- Connects a field robot's wheel to its driven axle. 160 a year, four on each machine.
- Datum: the outer face of the axle's outer bearing, a 6005, whose inner ring, 32 mm across, this part presses on. Positions run outward.
- Axle: 25 mm seat up to 34, with a key 8 x 7 x 20 centred at 20.5 and standing 2.8 above the seat, then an M16 thread. A washer 40 across and 6 thick and a lock nut hold the part.
- Bearing housing: ends at 9. A 35 x 47 x 7 lip seal in it, from 1.5 to 8.5, runs on this part. Its lip points outward and touches between 5.7 and 7.5.
- Wheel: a 3 mm steel rim disc whose back lies at 38, with a 45 mm centre hole and four 9 mm holes on a 70 circle.
- Torque 45 N·m at peak; a side force of 343 N at the tyre's 180 mm radius.
- Mud, water and grit.

The seal runs directly on this part, so the hub is steel: C45, turned, with a broached keyway and zinc plating. Its inner end is a 35 mm land for the lip, with a narrower 31 mm nose that touches only the bearing's inner ring.

Merely turned and plated, that land wouldn't last in grit: the lip wears soft steel and zinc, and the spiral left by turning can pump water past it. So the land is induction-hardened from 4 to 9, to 55 HRC and about 0.8 mm deep, then ground without lead to Ra 0.2 to 0.8 µm and kept free of zinc. Water-resistant grease, packed into the seal's open side, keeps rust off the bare steel. The hardening comes before the broaching, because the keyway leaves only 1.5 mm of steel under the land.

The lip points toward the hub as that is pushed in, and a plain 0.6 mm chamfer, which starts at 33.8 mm, can fold it. A 30° lead-in from 32 mm, 2.6 mm long, prevents this and leaves the full 35 mm from 3.2 outward. The lead-in stays soft for the broach, because the keyway's corners, 16 mm from the axis, break out at its start. The edge there is deburred.

Beyond the land the hub widens to a 90 mm flange, 11 mm thick, whose face at 38 carries the rim. The whole thickness is threaded for four M8. The side force tilts the wheel with 62 N·m and pulls the most loaded one by 62 / 0.07 = 886 N.

A 44.9 mm collar centres the rim. It is hollow, with a 40.5 mm pocket down to 36, where the washer lies. Because the axle's seat ends at 34, the nut clamps the hub. The washer, bedded on sealant, also covers the open end of the keyway, which would otherwise lead water past the seal.

The model, in build123d:

```python
"""Hub. z runs outward along the axle; the brief's datum is at z = 42."""

from functools import cache
from build123d import *

WHEEL_PCD = 70
WHEEL_FRONT = 51
WHEEL_BEARING, WHEEL_BEARING_ZS, WHEEL_SEAL = (25, 47, 12), (-2, 30), (35, 47, 7)
HUB_FACE, HUB_D, HUB_PILOT, RIM_DISC, HUB_WASHER = 80, 90, 45, 3, (17, 40, 6)
HUB_KEY = (8, 7, 20, 62.5)
SEAL_LEAD_IN = (32, 2.6)  # diameter at its start, and length: 30 degrees, so that the lip isn't folded
CORNERS = (45, 135, 225, 315)
SUB = Mode.SUBTRACT


def circle_of(pcd, angles, z=0):
    return [Rot(0, 0, a) * Pos(pcd / 2, 0, z) for a in angles]


def rod(d, z0, z1, mode=Mode.ADD):
    with Locations((0, 0, (z0 + z1) / 2)):
        Cylinder(d / 2, abs(z1 - z0), mode=mode)


def bore(d, z0, z1):
    rod(d, z0, z1, SUB)


def block(x0, x1, y0, y1, z0, z1, mode=Mode.ADD):
    with Locations(((x0 + x1) / 2, (y0 + y1) / 2, (z0 + z1) / 2)):
        Box(abs(x1 - x0), abs(y1 - y0), abs(z1 - z0), mode=mode)


def turned(*outline, mode=Mode.ADD):
    """Revolves an outline of (diameter, z) or (diameter, z, chamfer) about z."""
    corners, points = [Vector(p[0] / 2, p[1]) for p in outline], []
    for k, here in enumerate(corners):
        cut = outline[k][2] if len(outline[k]) > 2 else 0
        beside = (corners[k - 1], corners[(k + 1) % len(corners)])
        points += [here + (other - here).normalized() * cut for other in beside] if cut else [here]
    with BuildSketch(Plane.XZ) as sketch:
        Polygon(*points, align=None)
    add(revolve(sketch.sketch, Axis.Z, mode=Mode.PRIVATE), mode=mode)


BEARING_IN, BEARING_OUT = WHEEL_BEARING_ZS
HUB_BACK = BEARING_OUT + WHEEL_BEARING[2]
HUB_KEYWAY = WHEEL_BEARING[0] / 2 + 0.4 * HUB_KEY[1] + 0.2


@cache
def make_hub():
    """The seal's land is induction-hardened to 55 HRC from 4 to 9 beyond HUB_BACK, ground without lead and kept free of zinc."""
    d = WHEEL_BEARING[0]
    with BuildPart() as hub:
        turned((d, HUB_BACK, 0.5), (31, HUB_BACK), (31, HUB_BACK + 0.6), (SEAL_LEAD_IN[0], HUB_BACK + 0.6), (WHEEL_SEAL[0], HUB_BACK + 0.6 + SEAL_LEAD_IN[1]), (WHEEL_SEAL[0], WHEEL_FRONT + 2), (44, WHEEL_FRONT + 2, 0.5), (44, HUB_FACE - 11),
               (HUB_D, HUB_FACE - 11, 1), (HUB_D, HUB_FACE, 1), (HUB_PILOT - 0.1, HUB_FACE), (HUB_PILOT - 0.1, HUB_FACE + RIM_DISC, 0.6), (HUB_WASHER[1] + 0.5, HUB_FACE + RIM_DISC),
               (HUB_WASHER[1] + 0.5, HUB_FACE - 2), (d, HUB_FACE - 2, 0.5))
        block(0, HUB_KEYWAY, -HUB_KEY[0] / 2, HUB_KEY[0] / 2, HUB_BACK, HUB_FACE, SUB)
        with Locations(circle_of(WHEEL_PCD, CORNERS)):
            bore(8, HUB_FACE - 11, HUB_FACE)
    return hub.part


result = make_hub()
```
